Above a model helicopter's blades, the flybar rocks like a balance beam. The seesaw carries it and passes its movement to the blades.

Datum: the point where the flybar crosses the rocking axis, at right angles.
- Flybar: 1.6 mm steel, which must turn freely in this piece with 0.05 mm of play.
- It rocks 15 degrees each way on a slide block, 8.2 mm wide along the flybar, 9.2 mm along the rocking axis and 8 mm high. Seen along the mast the block is round, with a 4 mm round boss at each end of the rocking axis. It has a 1.05 mm pivot bore in the end face of each boss.
- Two links to the blades snap onto 3.5 mm balls. These lie 10.5 mm out along the flybar and 4.5 mm to the side, at opposite corners.
- Each link pushes or pulls up to 18 N, along the mast.
- A frame surrounds it all, 34 mm long inside and 20 mm wide.
- Need: 30,000 a year.

The balls and their necks are the weak points, so I mould the seesaw in one piece from PA6-GF30. At 18 N the neck bends where it leaves the flybar's tube. The lever is 2.55 mm and the neck is 2.1 mm thick there, which makes about 49 MPa.

The middle is a ring 3.6 mm thick with a window of 10.4 x 9.5 mm. Along the flybar that leaves 1.1 mm on each side of the slide block, enough to rock 15 degrees without touching. Along the rocking axis it leaves 0.15 mm.

Two tubes carry the flybar. They reach 16.85 mm from the middle, just short of the frame, because long bearings keep the bar from wobbling. Their bores are drilled to 1.65 mm after moulding, since this play goes straight into the blades' pitch. In the same jig the cross tube is tapped M1.6, for two screws whose plain 1 mm points are the pivots.

CAD program (CadQuery, mm):

```python
"""Seesaw."""

import cadquery as cq

BALL_D = 3.5
NECK_D = (2.6, 1.5)
SEESAW_BORE = 1.65
SEESAW_ARM = 10.5
PITCH_LINK_Y = -4.5
CAGE_L = 38
CAGE_WALL = 2

BLOCK_HALF = 4.6
PIVOT_THREAD = 1.6
SEESAW_HALF, SEESAW_END, SEESAW_WINDOW = 7.8, CAGE_L / 2 - CAGE_WALL - 0.15, 10.4

ball = cq.Workplane("XY").sphere(BALL_D / 2).translate((SEESAW_ARM, PITCH_LINK_Y, 0))
neck = cq.Solid.makeCone(
    NECK_D[0] / 2,
    NECK_D[1] / 2,
    -PITCH_LINK_Y,
    cq.Vector(SEESAW_ARM, 0, 0),
    cq.Vector(0, -1, 0),
)
ball_stud = cq.Workplane(obj=neck).union(ball)

window = (
    cq.Workplane("XY")
    .box(SEESAW_WINDOW, 2 * BLOCK_HALF + 0.3, 6)
    .edges("|Z")
    .fillet(2.8)
)

result = (
    cq.Workplane("XY")
    .box(13.6, 13, 3.6)
    .edges("|Z")
    .fillet(5)
    .union(cq.Workplane("YZ").cylinder(2 * SEESAW_END, 3.9 / 2))
    .union(cq.Workplane("XZ").cylinder(2 * SEESAW_HALF, 4 / 2))
    .union(ball_stud)
    .union(ball_stud.rotate((0, 0, 0), (0, 0, 1), 180))
    .cut(window)
    .cut(cq.Workplane("YZ").cylinder(2 * SEESAW_END, SEESAW_BORE / 2))
    .cut(cq.Workplane("XZ").cylinder(2 * SEESAW_HALF, PIVOT_THREAD / 2))
)
```
